The table carries a customer's 45 kg tool above a closed axis and reaches its saddle through a 92 mm wide opening in the roof. From the saddle's top and the carriage's middle: M5 threads at ±18 and ±62 along and 5 mm dowels at 0, all ±37.5 across; grease channels to feed at 0, ±31; belt clamps 50 wide and 12 high on the middle line; roof at height 20; a 106 mm wide sealing strip crossing at 33.4 and bending down from ±57 outward on a 48 mm radius; tool face at 43, with M8 at ±62, ±67.5 and 8 mm pins at 0, ±67.5. Two strip guides, 62 wide, sit at height 24 from 48 outward at both ends (M3 at ±56, ±16), a snap-on cover rests at 39.5 and catches at ±48 under the sides, and M5 grease nipples must be reached from the sides without removing it, through 15 mm wide notches at 0. Behind an 8 mm notch in each side, at -32 near and 32 far, an M3 thread takes an outside flag; 400 a year, clean room.

Seen from the end, the shape is constant: two legs, a deck and raised edges. So it is extruded in 6063-T6 and sawn 140 mm long; only feet, pads, seats and holes are machined.

The legs are 16.5 mm thick and stand 27 to 43.5 mm from the middle, 2 mm outside the belt clamps and 2.5 mm inside the opening. The wings pass 1.5 mm over the roof. The deck's top is at 30.5, which leaves 2.9 mm under the strip, and 1.1 mm at the table's ends, where the strip already bends down.

The edges are cut into six pads. The cover rests on the lower parts between them, and the tool only on the pads. Half of 441 N on a 24 mm lever bends the 9 mm wings by 5.3 N m, or 3 MPa over their length.

A nipple in the middle of each side feeds a cross hole and a drop through the leg. One dowel sits in a hole and the other in a short slot, so that their distance may stray.

CAD program (build123d, mm):

```python
"""Table. x runs along the axis from the carriage's middle, y across; the saddle's top, from which the brief counts heights, is at z = 58."""

import math
from build123d import *

UP = (0, 0, 1)
DOWN = (0, 0, -1)
NEAR = (0, -1, 0)
FAR = (0, 1, 0)
BELOW = (Align.CENTER, Align.CENTER, Align.MAX)
SIDES = (-1, 1)
G14 = 13.16  # ISO 228 G1/4
PITCH = {3: 0.5, 4: 0.7, 5: 0.8, 8: 1.25, G14: 1.337, 16: 1.5}
TAP_DRILL = {3: 2.5, 4: 3.3, 5: 4.2, 8: 6.8, G14: 11.8, 16: 14.5}
CLEARANCE = {3: 3.4, 4: 4.5, 5: 5.5}
COUNTERBORE = {3: 6, 4: 8, 5: 10}
SEAT = {3: 3.3, 4: 4.4, 5: 5.4}  # depth of a counterbore
LEAD_IN = 0.5
DOWEL_D = 5
DOWEL_DEPTH = 7
DOWEL_SLIDE = 1
DOWEL_SLIP = DOWEL_D + 0.02
PIN_D, PIN_DEPTH = 8, 10  # the customer's locating pins, 8 H7


def grid(xs, ys, zs):
    return [(x, y, z) for x in xs for y in ys for z in zs]


def both(size, middle=0):
    return middle - size, middle + size


WIDTH = 170
SADDLE_TOP = 58
GREASE_Y = 31
GREASE_Z = 84.5
GREASE_D = 2.5
TABLE_X, TABLE_Y, TOOL_Z = 70, 74.5, 101
LEG_Y, TUNNEL_Z, DECK_Z, PAD_Y, RIM_Z = (27, 43.5), 76.5, (79.5, 88.5), 59.5, 97.5
PADS_X = [(-70, -30), (-15, 15), (30, 70)]
TOOL_HOLES = grid(both(62), both(67.5), [TOOL_Z])  # M8
TOOL_PINS = grid([0], both(67.5), [TOOL_Z])
TOOL_THREAD, NIPPLE_THREAD, SIDE_THREAD = 13, 7, 6
TABLE_SCREW_Y = 37.5
TABLE_SCREWS = grid((-62, -18, 18, 62), both(TABLE_SCREW_Y), [DECK_Z[1]])
TABLE_SEAT = 16
TABLE_DOWELS = grid([0], both(TABLE_SCREW_Y), [SADDLE_TOP])
NIPPLES = grid([0], both(TABLE_Y), [GREASE_Z])  # in the cover's wide notches
SIDE_HOLE_X = 32
SIDE_HOLES = [(side * SIDE_HOLE_X, side * TABLE_Y, GREASE_Z) for side in SIDES]  # M3, for an outside flag, in the small notches
CATCH_X = 48
CATCH_Z = 84.5
REBATE_L, REBATE_DEPTH, REBATE_R, REBATE_Z = 14, 1, 4.5, CATCH_Z + 0.7
GUIDE_FROM = 48
GUIDE_Y = 31
GUIDE_Z = 82
GUIDE_R = 4.5
GUIDE_PLAY = 0.2
GUIDE_SCREW_X, GUIDE_SCREW_Y = 56, 16
GUIDE_SCREWS = grid(both(GUIDE_SCREW_X), both(GUIDE_SCREW_Y), [GUIDE_Z])


def on(points, normal):
    """A place at each point of a face, with z out of the face."""
    return [Plane(origin=p, z_dir=normal).location for p in points]


def side_of(points, side):
    return [p for p in points if p[1] * side > 0]


def pilot_depth(size, thread):
    return thread + 2.5 * PITCH[size]


def holes(points, normal, d, depth):
    with Locations(*on(points, normal)):
        Cylinder(d / 2, depth, align=BELOW, mode=Mode.SUBTRACT)


def countersinks(points, normal, d, down_to):
    with Locations(*on(points, normal)):
        Cone(down_to / 2, d / 2, (d - down_to) / 2, align=BELOW, mode=Mode.SUBTRACT)


def tapped(points, normal, size, thread):
    """Blind threads, with the tap drill running on below them."""
    holes(points, normal, TAP_DRILL[size], pilot_depth(size, thread))
    holes(points, normal, size, thread)


def pin_holes(points, normal, d, depth):
    holes(points, normal, d, depth)
    countersinks(points, normal, d + 2 * LEAD_IN, d)


def reamed(points, normal, d, depth):
    """Blind pin holes, with the drill running on below the reamer."""
    holes(points, normal, round(d - 0.2, 1), depth + 1)
    pin_holes(points, normal, d, depth)


def dowel_seats(points, normal):
    """A hole for the first dowel and a slot along y for the second, so that their distance may stray."""
    reamed(points[:1], normal, DOWEL_SLIP, DOWEL_DEPTH)
    with BuildSketch(Plane(points[1], x_dir=FAR, z_dir=normal)) as way:
        SlotCenterToCenter(DOWEL_SLIDE, DOWEL_SLIP)
    extrude(way.sketch, -DOWEL_DEPTH, mode=Mode.SUBTRACT)


def counterbored(points, normal, size, through, seat=None):
    holes(points, normal, CLEARANCE[size], through)
    holes(points, normal, COUNTERBORE[size], seat or SEAT[size])


def mirrored(half):
    """A closed outline from its right half, which runs from the middle line back to it."""
    return half + [(-u, v) for u, v in reversed(half)]


def table_section(stock=0):
    """The extrusion, (y, z). stock stands under the legs and on the pads."""
    return mirrored([(LEG_Y[0] - 1, TUNNEL_Z), (LEG_Y[0], TUNNEL_Z - 1), (LEG_Y[0], SADDLE_TOP - stock), (LEG_Y[1], SADDLE_TOP - stock),
                     (LEG_Y[1], DECK_Z[0] - 1), (LEG_Y[1] + 1, DECK_Z[0]), (TABLE_Y, DECK_Z[0]), (TABLE_Y, TOOL_Z + stock), (PAD_Y, TOOL_Z + stock),
                     (PAD_Y, DECK_Z[1] + 2), (PAD_Y - 2, DECK_Z[1])])


GREASE_DROPS = [(x, math.copysign(GREASE_Y, y), SADDLE_TOP) for x, y, _ in NIPPLES]
GREASE_BORE = TABLE_Y - GREASE_Y + 2

with BuildPart() as table:
    with BuildSketch(Plane.YZ):
        Polygon(*table_section(), align=None)
    extrude(amount=TABLE_X, both=True)
    with BuildSketch(Plane.XY.offset(RIM_Z)):  # the cover rests between the pads
        for (_, start), (end, _) in zip(PADS_X, PADS_X[1:]):
            with Locations(((start + end) / 2, 0)):
                Rectangle(end - start, WIDTH)
    extrude(amount=TOOL_Z - RIM_Z, mode=Mode.SUBTRACT)
    with BuildSketch(Plane.XY.offset(GUIDE_Z)):  # seats of the strip guides
        with Locations((-TABLE_X, 0), (TABLE_X, 0)):
            RectangleRounded(2 * (TABLE_X - GUIDE_FROM + GUIDE_PLAY), 2 * (GUIDE_Y + GUIDE_PLAY), GUIDE_R)
    extrude(amount=DECK_Z[1] - GUIDE_Z, mode=Mode.SUBTRACT)
    with BuildSketch(Plane.XY.offset(DECK_Z[0])):  # rebates for the cover's catches
        with GridLocations(2 * CATCH_X, 2 * (TABLE_Y - REBATE_DEPTH + REBATE_R), 2, 2):
            SlotCenterToCenter(REBATE_L, 2 * REBATE_R)
    extrude(amount=REBATE_Z - DECK_Z[0], mode=Mode.SUBTRACT)
    tapped(TOOL_HOLES, UP, 8, TOOL_THREAD)
    reamed(TOOL_PINS, UP, PIN_D, PIN_DEPTH)
    counterbored(TABLE_SCREWS, UP, 5, DECK_Z[1] - SADDLE_TOP, TABLE_SEAT)
    dowel_seats(TABLE_DOWELS, DOWN)
    holes(GUIDE_SCREWS, UP, 3, GUIDE_Z - TUNNEL_Z)
    holes(GREASE_DROPS, DOWN, GREASE_D, GREASE_Z - SADDLE_TOP)
    for side, normal in zip(SIDES, (NEAR, FAR)):
        holes(side_of(NIPPLES, side), normal, TAP_DRILL[5], GREASE_BORE)
        holes(side_of(NIPPLES, side), normal, 5, NIPPLE_THREAD)
        tapped(side_of(SIDE_HOLES, side), normal, 3, SIDE_THREAD)

result = table.part
```
